When a robot's head lowers its nozzle, a guide rod goes down with it. This part sits on top of that rod and meets a fixed shock absorber just before the stroke ends.

Distances are from the rod's axis:
- the rod ends in an M6 thread, 25 mm long, above an 8 mm shoulder; the nuts are 5.2 mm high;
- the absorber's cap is 4.8 mm wide, 21 mm to the right; with this part one nut's height above the shoulder, the last 3 mm of the stroke push the cap in;
- an air cylinder of 18 mm diameter stands 28 mm to the left;
- the back plate is 26 mm behind.

The absorber pushes back with about 100 N on each stroke. The meeting height should be adjustable by a few millimetres. One per robot, 100 a year.

This is a short lever, so I size it by bending. At the rod's hole the moment is 100 x 21 = 2,100 N mm. A bar 14 mm wide and 8 mm thick, less a 6.2 mm hole, has 7.8 x 8² / 6 = 83 mm³, which gives 25 MPa. That is about a tenth of the yield strength of 6061-T6, a fair margin for a load that comes with every stroke.

The rod's thread is weaker. Its 4.77 mm root has π x 4.77³ / 32 = 10.7 mm³, so where it stands bare below the lower nut, the same moment gives 196 MPa. That is 98 MPa either side of the mean on every stroke, and an M6 thread endures about 60. The lower nut must therefore stay tight against the rod's shoulder.

The arm is 35 mm long, milled from flat bar in two set-ups. It runs 6 mm past the absorber's axis, so the whole cap lands on it, and only 8 mm past the rod's axis on the other side, which leaves 11 mm to the cylinder.

The hole is plain. Two nuts clamp the arm on the thread. Together they take up 18.4 of its 25 mm, so 6.6 mm remains. Less than 3 mm of that serves for setting the height, because an arm raised by 3 mm no longer reaches the absorber. That barely makes the few millimetres asked. The arm is raised with washers between it and the lower nut, never by backing that nut off the shoulder. The upright edges have 1 mm chamfers.

The part in OpenSCAD (millimetres):

```openscad
// Stop arm. x = 0 lies 4 mm to the left of the rod's axis, and z = 0 on the arm's underside.

$fn = 96;

ROD_X = 4;
HEAD_T = 8;  // the arm's thickness
STOP_ARM_X = [-4, 31];
STOP_ARM_D = 14;
CHAMFER = 1;
BORE_D = 6.2;
eps = 0.01;

// rectangle from the low corner, with its four corners chamfered by c
module chamfered_rectangle(x, y, c) {
    hull() {
        translate([c, 0]) square([x - 2 * c, y]);
        translate([0, c]) square([x, y - 2 * c]);
    }
}

module bore(d, depth) {
    translate([0, 0, -depth - eps])
        cylinder(d = d, h = depth + 2 * eps);
}

difference() {
    translate([STOP_ARM_X[0], -STOP_ARM_D / 2, 0])
        linear_extrude(HEAD_T)
            chamfered_rectangle(STOP_ARM_X[1] - STOP_ARM_X[0], STOP_ARM_D, CHAMFER);
    translate([ROD_X, 0, HEAD_T])
        bore(BORE_D, HEAD_T);
}
```
